- Datum: top of a fixed boss, 3.0 mm across, from which a fixed steel pin of 1.184 mm rises; z up, mm. A second boss faces it at z = 4.15.
- The part turns on this pin, in a miniature servo's gear train, and needs 0.15 of end float.
- It carries a cup-shaped wheel, whose 3.5 hole runs through a web from z = 0.1 to 1.35. That wheel's teeth hang at z = -2.15 to -1.15 and take 10 N, so they try to tip the pair.
- It drives a wheel of 33 teeth, module 0.3, 20°, shifted -0.5, 7.2 away, at z = 1.75 to 2.95.
- Torque 0.06 N m at stall, both ways; up to 1,330 rpm; greased.
- Quantity: 20,000 a year.

Tipping is the problem here, because the driven teeth hang below the bearing. I use all the height there is: 4.0 mm of bore between the two bosses. With a 1.2 mm bore on the 1.184 mm pin, the tilt is at least 0.016/4 rad, about 0.2°.

The ratio is set by 15 teeth on 7.2 mm centres. They are shifted out by 0.5, which thickens their roots, and they run 2.65 mm along the part although the mating wheel is only 1.2 mm wide. The extra length is there for the bore.

The lower 1.35 mm is a spigot of 3.52 mm, knurled and 0.02 mm tight in the wheel. It ends 0.1 mm below the web, so it bears on the boss and the wheel does not.

Stall loads the teeth with 0.06 N m / 2.25 mm = 27 N, and each meets the wheel more than twice per wheel turn. So the part is 42CrMo4, turned, broached, hobbed and then hardened.

The part in CadQuery (millimetres):

```python
"""Second pinion."""

from math import acos, asin, cos, pi, radians, sin, tan
import cadquery as cq

STAGE_3 = (0.3, 15, 33)
SHIFT = 0.5  # pinions are shifted out, wheels in
BACKLASH_3 = 0.015
ROOT_FILLET = 0.25  # of the module


def tip_d(module, teeth, shift):
    return module * (teeth + 2 + 2 * shift)


SPIGOT_2_L, PINION_2_B = 1.35, 2.65  # this pinion runs on past its wheel: its long bore keeps the stepped gear square
SPIGOT_D = 3.52
GEAR_CHAMFER = 0.15
BORE_CHAMFER = 0.1
PIN_BORE = 1.2  # H7, sized by a round broach


def polar(radius, angle):
    return radius * cos(angle), radius * sin(angle)


def gear_outline(module, teeth, shift, backlash):
    """Involute teeth of 20 degrees with rounded roots, the first on +X."""
    pressure = radians(20)
    pitch_r = module * teeth / 2
    base_r, root_r = pitch_r * cos(pressure), pitch_r + module * (shift - 1.25)
    tip_r, foot_r = tip_d(module, teeth, shift) / 2, max(base_r, root_r)
    thickness = module * (pi / 2 + 2 * shift * tan(pressure)) - backlash

    def half(r):
        roll = acos(min(1, base_r / r))
        return thickness / (2 * pitch_r) + tan(pressure) - pressure - tan(roll) + roll

    flank = [foot_r + (tip_r - foot_r) * t for t in (0, 0.1, 0.3, 0.6, 1)]
    foot = half(foot_r)

    # each root fillet touches the radial foot of the tooth and the root circle
    fillet_r = ROOT_FILLET * module
    fillet_angle = asin(fillet_r / (root_r + fillet_r))
    fillet_top = (root_r + fillet_r) * cos(fillet_angle)

    step = 2 * pi / teeth
    outline = cq.Workplane("XY").moveTo(*polar(foot_r, -foot))
    for i in range(teeth):
        mid, following = i * step, (i + 1) * step
        up = [polar(r, mid - half(r)) for r in flank]
        down = [polar(r, mid + half(r)) for r in reversed(flank)]
        outline = (
            outline
            .threePointArc(up[1], up[2])
            .threePointArc(up[3], up[4])
            .threePointArc(polar(tip_r, mid), down[0])
            .threePointArc(down[1], down[2])
            .threePointArc(down[3], down[4])
            .lineTo(*polar(fillet_top, mid + foot))
            .tangentArcPoint(polar(root_r, mid + foot + fillet_angle), relative=False)
            .threePointArc(
                polar(root_r, mid + step / 2),
                polar(root_r, following - foot - fillet_angle),
            )
            .tangentArcPoint(polar(fillet_top, following - foot), relative=False)
            .lineTo(*polar(foot_r, following - foot))
        )
    return outline.close()


def pin_bore(length):
    """A pinion's running bore, chamfered at both ends."""
    r = PIN_BORE / 2
    return (
        cq.Workplane("XZ")
        .polyline([
            (0, 0),
            (r + BORE_CHAMFER, 0),
            (r, BORE_CHAMFER),
            (r, length - BORE_CHAMFER),
            (r + BORE_CHAMFER, length),
            (0, length),
        ])
        .close()
        .revolve(360, (0, 0, 0), (0, 1, 0))
    )


spigot = (
    cq.Workplane("XY")
    .circle(SPIGOT_D / 2)
    .extrude(SPIGOT_2_L)
    .faces("<Z")
    .edges()
    .chamfer(GEAR_CHAMFER)
)
toothed = (
    gear_outline(STAGE_3[0], STAGE_3[1], SHIFT, BACKLASH_3)
    .extrude(PINION_2_B)
    .translate((0, 0, SPIGOT_2_L))
)

result = spigot.union(toothed).cut(pin_bore(SPIGOT_2_L + PINION_2_B))
```
